Five shallow grooves run across the outer face of a machine's aluminium upright. Four of them hide two screws each. Each groove needs an insert that closes it and shows as a white line.

1. The groove has round ends. It is 34.5 mm long overall, 6.6 mm wide and 1.4 mm deep.
2. The screws sit in 6 mm holes in the groove's floor, with their heads 0.15 mm below that floor.
3. The insert must lie below the upright's face, so that a wiping cloth doesn't catch it.
4. It carries no load beyond a fingertip's push.
5. A technician must be able to prise it out to reach the screws. It may be replaced afterwards.
6. One shape should serve all five grooves. That makes 200 a year.

White ABS sheet needs no paint, and a laser cuts the outline without a tool. One shape fits every groove, with or without screws.

The strip is 34.2 x 6.3 mm with round ends, which leaves 0.15 mm all round. It drops in by hand. A knife blade, some 0.4 mm thick, doesn't go down that gap, so the technician pierces the strip over a screw hole with a scriber, levers it out and fits a new one.

At 1 mm thick it lies 0.4 mm below the upright's face, out of a cloth's way. It only has to bridge 6 mm holes, which 1 mm of ABS does under a fingertip. The screw heads lie below the groove's floor, so the strip rests flat.

It is glued to the floor with a soft glue that peels, kept out of the screw holes. Two screw holes take about 57 mm² of the strip's 207 mm², so some 150 mm² remains for the glue.

The part in CadQuery (millimetres):

```python
"""Groove strip."""

import cadquery as cq

GROOVE_X = (2.5, 37)
GROOVE_H = 6.6
STRIP_T = 1

result = (
    cq.Workplane("XY")
    .slot2D(GROOVE_X[1] - GROOVE_X[0] - 0.3, GROOVE_H - 0.3)
    .extrude(STRIP_T)
)
```
